Fixed part of the left half of a drone's V-tail. Datum: front rod axis in the root face; x outboard, y aft, z from mid-plane.

- Root: glued to a symmetric aerofoil face, y -44 to 98, 15 thick.
- Rods, 3 mm, glued in: y 0, reaching x 88; y 44, reaching x 14.
- Control surface behind: nose radius 3.8, turning ±21° on a line from (1, 64) that sweeps 9° forward and ends at x 150.
- Two hinge lugs on that line, at x 11 and 122: 2.4 × 3.2, reaching 12 ahead of it.
- Servo on a cover in the lower skin: 62.5 × 39, narrowing outboard, square to the hinge line, from about x 7 to 68 and centred on y 26. Two 2.2 tapping screws.
- Servo plug, 7.8 × 2.6, enters at y 23.
- Load: 10 N at mid-span on landing.
- Far behind the balance point: every gram counts.
- 100 a year.

Mass so far aft must be paid for in the nose, so the skin is 0.5 mm of ASA, two narrow beads, and the rods do the work. Ten newtons at 75 mm is 0.75 N m; the front rod alone would see about 280 MPa, which carbon takes.

Each rod lies in a printed tube on its own 0.5 mm web, which ties both skins together. The section thins from 15 mm at the root to 8 at the tip.

The panel is printed standing on its 0.6 mm root rib. Everything that hangs inside, such as the lug blocks and the start of the solid outer 15 mm, begins with a 45° face and needs no support that nobody could remove.

A concave wall follows the control surface's nose with a 0.6 mm gap. Solid posts take the cover's screws, and a 9 mm hole in the root rib passes the plug.

The part in build123d (millimetres):

```python
"""Left tail panel, built as the right one and mirrored at the end.

The brief's datum lies at (-38, -548, 0) in the finished part; outboard is -x, aft is -y, and z is the same.
Before the mirroring outboard is +x. A station is a distance aft: y = -station.
"""

import math
from bisect import bisect
from functools import cache
from types import SimpleNamespace
from build123d import *

SKIN = 0.5  # of the flying surfaces: two narrow beads
FLOOR = 0.6  # the rib that a segment is printed on
GLUE = 0.1  # bond line a side
SEAM = 0.3  # round a hatch
PILOT = 1.8
WING_Z, CAMBER, INCIDENCE = 121, 0.025, 1.5  # height of the aileron hinge, section and setting
EDGE = 0.9  # thickness of trailing edges
CENTRE_WING = [(30, 227, 423, 24.5), (47, 228, 416, 22.8), (62, 229.5, 411, 21.8), (78, 230, 408.5, 21.3), (95, 230, 407.5, 21.3)]
ROOT_X = CENTRE_WING[-1][0]
TAIL_Z, DIHEDRAL = 129, 35  # where the panels' planes meet, and their slope
TAIL_ROOT = [(16, 501, 646, 19), (28, 501.5, 646, 16), (38, 504, 646, 15)]
TAIL_PANEL = [TAIL_ROOT[-1], (70, 516.5, 641, 13.5), (100, 528.5, 636, 12), (128, 539.5, 632, 10.7), (150, 548, 628.5, 9.6),
              (167, 556, 626, 8.8), (179, 565.5, 624, 8.4), (187, 576, 622.5, 8)]
TAIL_X = TAIL_ROOT[-1][0]
ROD_D, ROD_FOOT = 3, 6
TAIL_RODS = [(548, 120), (592, 46)]  # station and length
TAIL_LEAD = 571  # station of the servo lead's way
AILERON = SimpleNamespace(panel=Pos(0, 0, WING_Z), hinge=354, sweep=0, rows=[(254, 6, 401, -4.5), (487, 4.4, 387, -3.6)], lip=3.5,
                          lugs=(266, 372, 468), wire_from=ROOT_X + 0.6, wire=388, horn=294, link=44, servo=12, seat=-5.5)
RUDDERVATOR = SimpleNamespace(panel=Pos(0, 0, TAIL_Z) * Rot(0, -DIHEDRAL, 0), hinge=612, sweep=9, rows=[(39.2, 3.8, 646, 0), (188, 3.8, 622.5, 0)], lip=2.8,
                              lugs=(49, 160), wire_from=188.5, wire=148, horn=84, link=36.5, servo=8, seat=-4)
COVE_GAP = 0.6
LUG = SimpleNamespace(t=2.4, eye=4.4, neck=3.2, length=12, lead_in=0.35)
SERVO = SimpleNamespace(length=23, bottom=-28, deck=-7.5, top=-4, shaft=5.5, lugs=32, lug_holes=28, lug_x=-11, lug_t=2, arm=14, arm_t=1.8, beside=4.2)
COVER = SimpleNamespace(t=1.6, outline=[(-39, 19.5), (3, 19.5), (23.5, 2)], window=[(-31, 17), (1.5, 17), (17, 1.5)],
                        pad=[(-52, 21), (3.5, 21), (25, 2.8)], screws=(-35, 20), post=6.5)
SUB = Mode.SUBTRACT


def at(x, station, z):
    return Vector(x, -station, z)


def block(x0, x1, s0, s1, z0, z1):
    """A box between two x, two stations and two heights."""
    return Solid.make_box(abs(x1 - x0), abs(s1 - s0), abs(z1 - z0), Plane(at(min(x0, x1), max(s0, s1), min(z0, z1))))


def rod(a, b, d):
    return Solid.make_cylinder(d / 2, (Vector(b) - Vector(a)).length, Plane(a, z_dir=Vector(b) - Vector(a)))


def prism(points, way):
    return Solid.extrude(Face(Wire.make_polygon(points)), way)


def faired(table, stretch, place):
    """A table's row at any place, on curves that pass through its rows and never overshoot them."""
    places = [stretch(row[0]) for row in table]
    rates = [[(v - u) / (q - p) for u, v in zip(a, b)] for a, b, p, q in zip(table, table[1:], places, places[1:])]
    slopes = [rates[0], *([2 * p * q / (p + q) if p * q > 0 else 0 for p, q in zip(a, b)] for a, b in zip(rates, rates[1:])), rates[-1]]
    k = min(max(bisect(places, stretch(place)), 1), len(table) - 1) - 1
    h = places[k + 1] - places[k]
    t = (stretch(place) - places[k]) / h
    return [(1 + 2 * t) * (1 - t) ** 2 * a + t * (1 - t) ** 2 * h * p + t * t * (3 - 2 * t) * b + t * t * (t - 1) * h * q
            for a, b, p, q in zip(table[k], table[k + 1], slopes[k], slopes[k + 1])][1:]


def skin_point(row, cambered, t):
    """On a NACA four-digit section with a blunt trailing edge; t is the root of the share of the chord, negative on the lower skin."""
    x, leading, trailing, thick = row
    chord, u = trailing - leading, t * t
    half = 5 * thick * (0.2969 * abs(t) - 0.126 * u - 0.3516 * u**2 + 0.2843 * u**3 - 0.1036 * u**4) + EDGE / 2 * u
    mean = 4 * CAMBER * chord * (u * (1 - u) - 0.2) + (AILERON.hinge - leading - u * chord) * math.tan(math.radians(INCIDENCE))
    return at(x, leading + u * chord, mean * cambered + math.copysign(half, t))


def aerofoil(row, cambered, wall=0):
    """A section, or the hollow inside its wall."""
    thick = row[3]

    def skin(t):
        return skin_point(row, cambered, t)

    def point(t):
        return skin(t) + Vector(1, 0, 0).cross(skin(t + 1e-4) - skin(t - 1e-4)).normalized() * wall

    end = math.sqrt(1 - (wall - 0.05) / thick) if wall else 1
    sides = [Edge.make_spline([point(side * end * k / 10) for k in range(11)], [(point(t + 1e-3) - point(t - 1e-3)) * (side * end * 50) for t in (0, side * end)],
                              parameters=list(range(11)), scale=False) for side in (1, -1)]
    return Wire([*sides, Edge.make_line(point(end), point(-end))])


def panel(rows, cambered, wall=0, solid_tip=0):
    """A flying surface through its rows. With a wall: the hollow, which runs past the ends; the wall grows where the edge sweeps."""
    if len(rows) > 3:  # close sections, closer toward the tip
        apex = rows[-1][0] + rows[-1][3] ** 2 / 10
        stretch = lambda x: -math.sqrt(apex - x)
        first, last, steps = stretch(rows[0][0]), stretch(rows[-1][0] - solid_tip), 2 * len(rows)
        rows = [(x, *faired(rows, stretch, x)) for k in range(steps + 1) for x in [round(apex - (first + (last - first) * k / steps) ** 2, 6)]]
    if not wall:
        return Solid.make_loft([aerofoil(row, cambered) for row in rows])
    rows = [(rows[0][0] - 0.2, *rows[0][1:]), *rows[1:-1], (rows[-1][0] + 0.2, *rows[-1][1:])]
    sweeps = [(b[1] - a[1]) / (b[0] - a[0]) for a, b in zip(rows, rows[1:])]
    return Solid.make_loft([aerofoil(row, cambered, wall * math.hypot(1, 0.7 * sweep)) for row, sweep in zip(rows, [sweeps[0], *sweeps])])


def hinge_station(flap, x):
    return flap.hinge - (x - flap.rows[0][0]) * math.tan(math.radians(flap.sweep))


def hinge(flap, x):
    """A frame on the hinge line, x along it and y forward."""
    return Pos(at(x, hinge_station(flap, x), 0)) * Rot(0, 0, flap.sweep)


def flap_row(flap, x):
    a, b = flap.rows
    return [u + (v - u) * (x - a[0]) / (b[0] - a[0]) for u, v in zip(a, b)]


def cove(flap, wall=0):
    """What the fixed surface gives up to its control surface."""
    rows = [flap_row(flap, row[0] + step) for row, step in zip(flap.rows, (-9, 9))]
    a, b = (hinge(flap, row[0]).position for row in rows)
    nose = Solid.make_loft([Wire.make_circle(row[1] + COVE_GAP + wall, Plane(p, x_dir=(0, 0, 1), z_dir=b - a)) for row, p in zip(rows, (a, b))], True)
    return [nose, hinge(flap, rows[0][0]) * block(-20, 280, -flap.lip - wall, 80, -20, 20)]


def tail_rod_line(station, x0, x1, d):
    return rod(at(x0, station, 0), at(x1, station, 0), d)


def web(station, x0=0, x1=610, t=SKIN):
    return block(x0, x1, station - t / 2, station + t / 2, -30, 30)


def bulkhead(half, y0, y1):
    """A block between both skins; its inboard face is a 45 degree vee, which prints without support."""
    return prism([(half, y0, -12), (half, y0, 12), (-half - 12, y0, 12), (-half, y0, 0), (-half - 12, y0, -12)], (0, y1 - y0, 0))


def hollow_panel(rows, cambered, inside, solid_tip=0, skin=SKIN):
    with BuildPart() as room:
        add(panel(rows, cambered, skin, solid_tip))
        if solid_tip:
            add(Pos(rows[-1][0] - solid_tip + 2, 0, 0) * bulkhead(2.5, -680, -200), mode=SUB)
        for body in inside:
            add(body, mode=SUB)
    with BuildPart() as part:
        add(panel(rows, cambered))
        add(room.part, mode=SUB)
    return part.part


def rib(x0, x1):
    return block(x0, x1, 200, 680, -30, 30)


def rib_holes(x, holes):
    return [rod(at(x - 3, station, z), at(x + 3, station, z), d) for station, z, d in holes]


def cover_place(flap):
    return hinge(flap, flap.horn) * Pos(SERVO.beside, flap.link - SERVO.shaft, flap.seat)


def plate_outline(half, z0, z1):
    return prism([(x, y, z0) for x, y in half] + [(x, -y, z0) for x, y in half[::-1]], (0, 0, z1 - z0))


def hinge_fittings(flap):
    """What a fixed surface has inside for its control surface: cove wall, lug sockets, servo frame and screw posts."""
    posts = [prism([(x - 2.6 - COVER.post, -half, 0), (x - 2.6, -half, COVER.post), (x + 2.6, -half, COVER.post), (x + 2.6, -half, 0)], (0, 2 * half, 0)) for x, half in zip(COVER.screws, (2.6, 6.4))]
    return [*cove(flap, SKIN), *(hinge(flap, x) * bulkhead(2.4, 0, LUG.length + 2.6) for x in flap.lugs), *(cover_place(flap) * body for body in (plate_outline(COVER.pad, -10, 2), *posts))]


def hinge_cuts(flap):
    socket = block(-LUG.t / 2 - GLUE, LUG.t / 2 + GLUE, -LUG.length, 0, -LUG.neck / 2 - GLUE, LUG.neck / 2 + GLUE)
    return [*cove(flap), *(hinge(flap, x) * socket for x in flap.lugs), cover_place(flap) * plate_outline([(x + math.copysign(SEAM, x), y + SEAM) for x, y in COVER.outline], -10, 0),
            cover_place(flap) * plate_outline(COVER.window, -1, COVER.post + 0.1), *(cover_place(flap) * rod((x, 0, -1), (x, 0, COVER.post + 0.1), PILOT) for x in COVER.screws)]


@cache
def make_right_tail_panel():
    inside = [rib(TAIL_X - 1, TAIL_X + FLOOR), web(TAIL_RODS[0][0], x1=TAIL_RODS[0][1] + ROD_FOOT + 2), web(TAIL_RODS[1][0], x1=TAIL_RODS[1][1] + ROD_FOOT + 2), *hinge_fittings(RUDDERVATOR),
              *(tail_rod_line(station, 0, ROD_FOOT + length + 2, ROD_D + 1.6) for station, length in TAIL_RODS)]
    with BuildPart() as part:
        add(hollow_panel(TAIL_PANEL, False, inside, solid_tip=15))
        for body in hinge_cuts(RUDDERVATOR):
            add(body, mode=SUB)
        add([tail_rod_line(station, 0, ROD_FOOT + length + 0.5, ROD_D + 2 * GLUE) for station, length in TAIL_RODS], mode=SUB)
        add(rib_holes(TAIL_X, [(528, 0, 8), (TAIL_LEAD, 1, 9)]), mode=SUB)  # the second passes the servo's plug
    return part.part


piece = make_right_tail_panel()

with BuildPart() as part:
    mirror(piece, about=Plane.YZ)

result = part.part
```
